In a toy launcher, a turning ramp draws this part back against a spring and lets it go, and it throws a soft dart. There are five in each toy, so 300,000 a year.

Datum: the fixed 2 mm steel post on which it slides; z 0 is the rubber buffer where it rests, positive backward.

- Dart: hollow stem, 4.0 mm outside, pushed over the post from below. It must stick lightly, travel back and fly off when the striker stops.
- Spring: 5.2 mm outside, 4.2 inside, lower end at z 12 at rest. It pushes 3.7 N, and 6.5 N after 7 mm of travel.
- Ramp: PA6, greased, turning about an axis 11 mm away. It covers radii 5.7 to 7.7 there, climbs from z 0 to z 8 at about 24 degrees, runs level for 0.5 mm, then drops off sharply.
- Guide: a slot pointing at that axis, 2.0 mm wide at z 8.5 and 1.8 at z 19, with its floor 5.5 mm from the axis.

It slides on steel, rubs on a ramp and is stopped hard at every shot. Acetal is slippery and tough enough for all three, and injection moulding suits 300,000 small identical pieces.

The body is 6 mm across. In its nose a cup 3 mm deep narrows from 3.96 to 3.90 mm, so it pinches the 4 mm stem by no more than 0.1 mm: enough to draw the dart back, but not to keep it. On top, a 4 mm spigot centres the spring.

A fin reaches 5 mm toward the ramp's axis. It runs in the slot and stops the striker from turning on its post. Under it, a tooth 1 mm deep has one sloping side and a land only 0.4 mm wide, set at one edge, so the striker drops cleanly off the ramp's step. At 6.5 N over about 0.65 mm² the land sees 10 MPa on the ramp's level top. On the climb only the land's edge touches, so the pressure there is far higher until the edge has worn to a small facet. A firing trial with greased parts must show that this wear stays small, as it narrows the land and, once it has crossed it, shortens the draw.

The post's bore starts at 2.1 mm and widens upward for draft.

The part in build123d (millimetres):

```python
"""Striker."""

import math
from functools import cache
from build123d import *

def polar(r, angle):
    return r * math.cos(math.radians(angle)), r * math.sin(math.radians(angle))


def rect(u0, v0, u1, v1, r=0):
    return [(u0, v0, r), (u1, v0, r), (u1, v1, r), (u0, v1, r)]


DRAFT, PIN_DRAFT = 0.75, 0.6  # on ribs, bosses and windows
SHUT_DRAFT = 3.5  # on windows in a side wall, where the mould's halves shut on each other
PEG_CRUSH = 0.16
GEAR_PIN_D = 2
BARREL_R = 11
DART_D = 4
DART_GRIP = 3
STRIKER_D = 6
STRIKER_NOSE = 2
STRIKER_L = 10
FIN_T, FIN_R, FIN_TOOTH, TOOTH_LAND = 1.8, 6, 1, 0.4
ACROSS = {"x": "yz", "y": "xz", "z": "xy"}


def spot(axes, *values):
    """A point whose coordinates are given in the order of axes, such as "zxy"."""
    return Vector(*(values[axes.index(a)] for a in "xyz"))


def outline(points, place, grow=0.0):
    """A closed wire through corners (u, v) or (u, v, radius), grown all round; place(u, v) gives the point in space."""
    corners = [Vector(p[0], p[1]) for p in points]
    sense = math.copysign(1, sum(a.cross(b).Z for a, b in zip(corners, corners[1:] + corners[:1])))
    marks = []
    for k, (p, c) in enumerate(zip(points, corners)):
        a, b = (c - corners[k - 1]).normalized(), (corners[(k + 1) % len(corners)] - c).normalized()
        c = c + Vector(a.Y + b.Y, -a.X - b.X) * (sense * grow / (1 + a.dot(b)))
        if len(p) > 2 and p[2]:
            r, turn = max(p[2] + math.copysign(1, a.cross(b).Z) * sense * grow, 0.1), math.acos(a.dot(b)) / 2
            marks.append([c - a * (r * math.tan(turn)), c + (b - a).normalized() * (r / math.cos(turn) - r), c + b * (r * math.tan(turn))])
        else:
            marks.append([c])
    marks, edges = [[place(q.X, q.Y) for q in mark] for mark in marks], []
    for mark, after in zip(marks, marks[1:] + marks[:1]):
        if len(mark) == 3:
            edges.append(Edge.make_three_point_arc(*mark))
        if (after[0] - mark[-1]).length > 1e-6:
            edges.append(Edge.make_line(mark[-1], after[0]))
    return Wire(edges)


def prism(points, axis, a, b, draft=0.0, grow=0.0):
    """An outline drawn out along an axis from a to b: true size at a, narrowing by the draft."""
    at = lambda h, more: outline(points, lambda u, v: spot(ACROSS[axis] + axis, u, v, h), grow + more)
    if not draft:
        return Solid.extrude(Face(at(a, 0)), spot(ACROSS[axis] + axis, 0, 0, b - a))
    return Solid.make_loft([at(a, 0), at(b, -abs(b - a) * math.tan(math.radians(draft)))], ruled=True)


def rod(d, axis, a, b, draft=0.0, at=(0, 0)):
    """A round along an axis from a to b: d across at a, narrowing by the draft."""
    axes = ACROSS[axis] + axis
    base = Plane(spot(axes, *at, a), x_dir=spot(axes, 0.6, 0.8, 0), z_dir=spot(axes, 0, 0, b - a))
    if not draft:
        return Solid.make_cylinder(d / 2, abs(b - a), base)
    return Solid.make_cone(d / 2, d / 2 - abs(b - a) * math.tan(math.radians(draft)), abs(b - a), base)


def turned(profile, origin=(0, 0, 0), way=(0, 0, 1), seam=(0, 1, 0)):
    """A profile of (radius, height) or (radius, height, corner radius) revolved about way; one that ends off the axis is closed to it."""
    origin, way, out = Vector(origin), Vector(way).normalized(), Vector(seam)
    points = [*([(0, profile[0][1])] if profile[0][0] else []), *profile, *([(0, profile[-1][1])] if profile[-1][0] else [])]
    return Solid.revolve(Face(outline(points, lambda r, h: origin + out * r + way * h)), 360, Axis(origin, way))


def join(*shapes):
    add(list(shapes), clean=False)


def cut(*shapes):
    add(list(shapes), mode=Mode.SUBTRACT, clean=False)


class Half:
    """One side of a flat seam. Heights run from the seam outward, the way in which the moulding is drawn."""

    def __init__(self, axis, at, side):
        self.axis, self.at, self.side = axis, at, side
        self.way = spot(ACROSS[axis] + axis, 0, 0, side)

    def level(self, h):
        return self.at + self.side * h

    def point(self, place, h):
        return spot(ACROSS[self.axis] + self.axis, *place, self.level(h))

    def pad(self, points, h0=-1, h1=60, draft=DRAFT, grow=0.0):
        """An outline that narrows outward."""
        return prism(points, self.axis, self.level(h0), self.level(h1), draft, grow)

    def pocket(self, points, h0=-1, h1=60, draft=DRAFT, grow=0.0):
        """An outline that widens outward: a window from outside, a rib from inside."""
        return self.pad(points, h0, h1, -draft, grow)

    def window(self, points, h, draft=SHUT_DRAFT):
        """A notch in a side wall, true size at its top, that widens toward the seam."""
        return self.pad(points, h, -3, -draft)

    def pin(self, place, d, h0, h1, draft=DRAFT):
        return rod(d, self.axis, self.level(h0), self.level(h1), draft, place)

    def bore(self, place, d, h0, h1=60, draft=DRAFT):
        return self.pin(place, d, h0, h1, -draft)

    def push_peg(self, place, hole_d, h, length=14):
        """A six-sided peg whose corners crush in a round hole at height h; its tip enters freely."""
        corners = [(place[0] + u, place[1] + v) for k in range(6) for u, v in [polar(hole_d / 2 + PEG_CRUSH, 60 * k + 15)]]
        return self.pocket(corners, h - 3, h + length, 3, -3 * math.tan(math.radians(3)))

    def round(self, place, profile):
        return turned(profile, self.point(place, 0), self.way, spot(ACROSS[self.axis] + self.axis, 0.6, 0.8, 0))

    def beyond(self, h=0.0, reach=500):
        """All that lies on the other side of the seam."""
        return self.pad(rect(-reach, -reach, reach, reach), -reach, h, 0)


UP, DOWN = Half("z", 0, 1), Half("z", 0, -1)


def dart_cup():
    """It pinches a dart's stem by 0.04 to 0.1."""
    r, mouth = DART_D / 2, -STRIKER_NOSE
    return turned([(r + 0.2, mouth), (r - 0.02, mouth + 0.3), (r - 0.05, mouth + DART_GRIP)])


@cache
def make_striker():
    # It slides on its post. Its origin is the underside of its fin
    inner, w = FIN_R - BARREL_R, FIN_T / 2
    with BuildPart() as striker:
        join(UP.pin((0, 0), STRIKER_D, 0, STRIKER_L, PIN_DRAFT), DOWN.pin((0, 0), STRIKER_D, 0, STRIKER_NOSE, PIN_DRAFT))
        join(UP.pin((0, 0), 4, STRIKER_L, STRIKER_L + 3, 2))  # spring's spigot
        join(UP.pad(rect(inner, -w, -2, w), 0, STRIKER_L, PIN_DRAFT))
        join(prism([(-w, 0), (w - TOOTH_LAND, -FIN_TOOTH), (w - 0.02, -FIN_TOOTH), (w, 0)], "x", inner, -2.5))  # tooth that rides the ramp
        cut(dart_cup(), rod(GEAR_PIN_D + 0.1, "z", 0, STRIKER_L + 3, -PIN_DRAFT))
    return striker.part


result = make_striker()
```
